The tip of a jib arm needs a floor under its rope sheave. The rope drops through it, and a round collar with the rope's guide bush hangs below.

Measured from the rope's line, x toward the tip:
- The arm's closed end face is at x = -105.2. The arm is 80 mm wide, and its top is level with the new part's top.
- Two upright cheeks stand on the part, 80 mm over their outer faces and 60.9 mm between their inner ones. They reach forward to x = 25.
- The rope is 5 mm thick. The bush has a flange 35.6 mm across, which must be held down from above.
- The collar is fixed from below by four M5 screws at x = ±38, y = ±24. They enter by 6 mm.
- A rope pulled 20 degrees aside pushes the bush with up to 530 N, no more than 32 mm below the part.

The collar comes off for service. One per machine, 100 a year.

This is a flat shelf that carries on the arm's top face. It is laser-cut from 6.35 mm S235 and welded to the cheeks that stand on it.

It is 80 mm wide like the arm, and 153.2 mm long, from the arm's end face to x = 48. That leaves 10 mm from the centres of the foremost screws to the edge.

The rope passes through a 20 mm hole. That is wide enough never to touch the rope and still covers the bush's flange by almost 8 mm all round.

The four M5 threads are tapped straight into the plate after welding, so weld heat cannot pull them out of place. They lie between or in front of the cheeks, so the tap runs through freely. The side pull tips the collar with 530 x 0.032 = 17 N m. Over 48 mm that is about 0.18 kN for each of two screws, easy for 6 mm of thread in steel.

CAD program (build123d, mm):

```python
"""Collar plate."""

from build123d import *

T5 = 4.76
T6 = 6.35


def grid(x, y):
    return [(i * x, j * y) for i in (-1, 1) for j in (-1, 1)]


OUTER_REACH = 1000
ARM_W = 80
ARM_END = 890
COLLAR_HOLES = grid(38, 24)
CUT = Mode.SUBTRACT
BELOW = (Align.CENTER, Align.CENTER, Align.MAX)


def outline(corners, radius=0, plane=Plane.XY):
    with BuildSketch(plane) as sketch:
        Polygon(*corners, align=None)
        if radius:
            fillet(sketch.vertices(), radius)
    return sketch.sketch


def rounded(width, height, radius, centre=(0, 0), plane=Plane.XY):
    return outline([(centre[0] + i * width / 2, centre[1] + j * height / 2) for i, j in ((-1, -1), (1, -1), (1, 1), (-1, 1))], radius, plane)


def level(points, z):
    return [Pos(x, y, z) for x, y in points]


def drill(d, places, depth):
    with Locations(*places):
        Cylinder(d / 2, depth, align=BELOW, mode=CUT)


def plate(sketch, thickness, *holes):
    """A flat piece on z = 0; holes are pairs of a diameter and its centres."""
    with BuildPart() as part:
        extrude(sketch, thickness)
        for d, centres in holes:
            drill(d, level(centres, thickness), thickness)
    return part.part


CENTRE = [(0, 0)]

back = ARM_END + T5 - OUTER_REACH

result = plate(rounded(48 - back, ARM_W, 2, ((48 + back) / 2, 0)), T6, (20, CENTRE), (5, COLLAR_HOLES))
```
